Along each side of a pallet robot's top, a removable panel covers the electrics and must lie flush with its neighbours, 308 mm above the floor. From the robot's centre, a shroud whose wall is at x 271 slides up and down beside it and needs 3 mm of air; the side cover begins at x 400.75 and the end covers at y ±532.75, each with a 1.5 mm seam. Steel bulkheads, 306 mm high between x 279 and 394, stand just inside both ends, and two frame plates near y ±130 offer support at 288 mm. Spacers 30 mm across stand at x 322, y ±377; their M6 screws, with heads 10 mm wide, are reached from above. It carries no more than a leaning hand. 300 a year.

The panel comes off for service, so it should be light and open from above. It is 2 mm aluminium 5052, laser-cut and bent to a shallow tray, 125.25 mm wide and 1,062.5 mm long. Those sizes follow from the 3 mm gap at the shroud and the 1.5 mm seams.

At 2 mm thick it rests on the bulkheads with its top at 308 mm. Both long edges are turned down 20 mm. They stiffen the panel over its length, give the shroud a smooth face to pass, and the outer one stands on the two frame plates at 288 mm. At the ends the lips reach down on either side of the bulkheads.

Two 14 mm holes let screw heads and key through to the spacers, which are bonded underneath, so the screws sit below the surface.

CAD program (build123d, mm):

```python
"""Side deck. Its top face is at z 0, which is 308 mm above the floor."""

from math import radians, tan
from build123d import *

SEAM_Y, DECK_SEAM_X, GAP = 532, 400, 1.5
DECK_T = 2
DECK_LIP = 20
DECK_HOLE = (322, 377)
DECK_HOLE_D = 14
BEAM_X = 205
SHROUD_W = 132
SHROUD_GAP = 3
ACROSS = (-1, 1)
DOWN = (0, 0, -1)
BASE = (Align.CENTER, Align.CENTER, Align.MIN)


def lean(angle):
    return tan(radians(angle))


def shifted(path, by):
    """The path moved to its left."""
    ways = [(Vector(b) - Vector(a)).normalized() for a, b in zip(path, path[1:])]
    lefts = [Vector(-w.Y, w.X) for w in ways]
    pairs = zip([lefts[0], *lefts], [*lefts, lefts[-1]])
    return [tuple(Vector(p) + (a + b) * (by / (1 + a.dot(b))))[:2] for p, (a, b) in zip(path, pairs)]


def rounded_line(path, radii):
    """A run of straights with a radius in each corner."""
    points, last = [Vector(p) for p in path], Vector(path[0])
    with BuildLine() as line:
        for before, corner, after, radius in zip(points, points[1:], points[2:], radii):
            come, go = (corner - before).normalized(), (after - corner).normalized()
            back = radius * lean(come.get_angle(go) / 2)
            Line(last, corner - come * back)
            last = corner + go * back
            if radius:
                TangentArc(corner - come * back, last, tangent=come)
        Line(last, points[-1])
    return line.edges()


def folded(path, t, radii=None):
    """The section of a bent sheet that lies to the left of the path; radii are the inner ones."""
    other = shifted(path, t)
    radii = radii or [t] * (len(path) - 2)
    lefts = [(Vector(b) - Vector(a)).cross(Vector(c) - Vector(b)).Z > 0 for a, b, c in zip(path, path[1:], path[2:])]
    with BuildSketch() as section:
        with BuildLine():
            add(rounded_line(path, [r + t * left for r, left in zip(radii, lefts)]))
            add(rounded_line(other, [r + t * (not left) for r, left in zip(radii, lefts)]))
            Line(path[0], other[0])
            Line(path[-1], other[-1])
        make_face()
    return section.sketch


def bore(spots, d, depth, way=DOWN):
    with Locations(*[Plane(origin=p, z_dir=way) for p in spots]):
        Cylinder(d / 2, depth, align=BASE, mode=Mode.SUBTRACT)


inner, outer = BEAM_X + SHROUD_W / 2 + SHROUD_GAP, DECK_SEAM_X - GAP / 2
with BuildPart() as deck:
    with BuildSketch(Plane.XZ):
        add(folded([(outer, -DECK_LIP), (outer, 0), (inner, 0), (inner, -DECK_LIP)], DECK_T))
    extrude(amount=SEAM_Y - GAP / 2, both=True)
    bore([(DECK_HOLE[0], e * DECK_HOLE[1], 0) for e in ACROSS], DECK_HOLE_D, DECK_T)

result = deck.part
```
